A drone's battery is strapped down on top of its plastic spray tank. This piece is the bed between them. The datum is level with the floor of the tank's tray, over the middle of the centre strap channel, y forward, in mm.

- Tray: flat for x ±88 and y −96 to 113. Behind that the floor drops by 8, as far as the tank's rear wall at y −140.
- Tank threads: blind M3 at (±48, −90) and (±48, 96).
- Straps: 25 wide, running across under the battery. The tray has channels for them, 4 deep, at y −62, 0 and 62, reaching x ±76.
- Battery: 190 long, 120 wide, 4.3 kg, with a soft wrapping that nothing may press into.

A landing can bring 3 g, or 126 N. Spills and rinse water are usual. Some owners use wider batteries. 3,000 a year.

The tray supports the piece from below, so it mainly spreads load and anchors straps. A flat 3 mm sheet of 5052 does that and stands spills when anodised. With this many slots and 3,000 a year I laser-cut it, which needs no press tool.

Strap slots, 38 mm long, lie over the channels at x ±64, just outside the 120 mm battery. A second row at ±74 takes one up to about 144 mm wide. The plate is tumbled so that cut edges spare the straps.

The four screws are countersunk and end 0.1 mm below the surface, so nothing presses into the battery.

The plate is 166 mm wide and 235 mm long. A narrow tail overhangs the step at the rear and has a slot of 22 × 12 mm. Eighteen slanted slots take out about 28 g, and three short ones lie on the centre line.

CAD program (CadQuery, mm):

```python
"""Battery plate."""

import cadquery as cq

M3_CLEAR = 3.4
STRAP_ROWS = (-62, 0, 62)
BATTERY_PLATE = ((24, -128), (36, -98), (83, -98), (83, 96), (72, 107))  # right half
PLATE_T, PLATE_SINK = 3, 0.1  # its screws lie under its face, so that the battery has a flat bed
PLATE_SCREWS = [(x, y) for x in (48, -48) for y in (-90, 96)]


def both_sides(half):
    """A whole outline from its right half."""
    return [*half, *[(-x, y) for x, y in reversed(half) if x]]


PLATE_SLOTS = [*[(s * 34, -64 + 17 * k, 40, 5, s * 45) for s in (1, -1) for k in range(9)],
               *[(s * x, y, 38, 3.5, 90) for s in (1, -1) for x in (64, 74) for y in STRAP_ROWS], *[(0, y, 24, 4, 90) for y in STRAP_ROWS], (0, -114, 22, 12, 0)]
SUNK_HEAD = (6.72, 2)  # ISO 10642 M3: head, key


def battery_plate_blank():
    plate = cq.Workplane("XY").polyline(both_sides(BATTERY_PLATE)).close().extrude(PLATE_T).edges("|Z").fillet(4)
    slots = cq.Workplane("XY")
    for x, y, length, width, angle in PLATE_SLOTS:
        slots = slots.moveTo(x, y).slot2D(length, width, angle)
    return plate.cut(slots.extrude(PLATE_T))


blank = battery_plate_blank()

result = (
    blank.faces(">Z")
    .workplane(origin=(0, 0, 0))
    .pushPoints(PLATE_SCREWS)
    .cskHole(M3_CLEAR, SUNK_HEAD[0] + 2 * PLATE_SINK, 90)
)
```
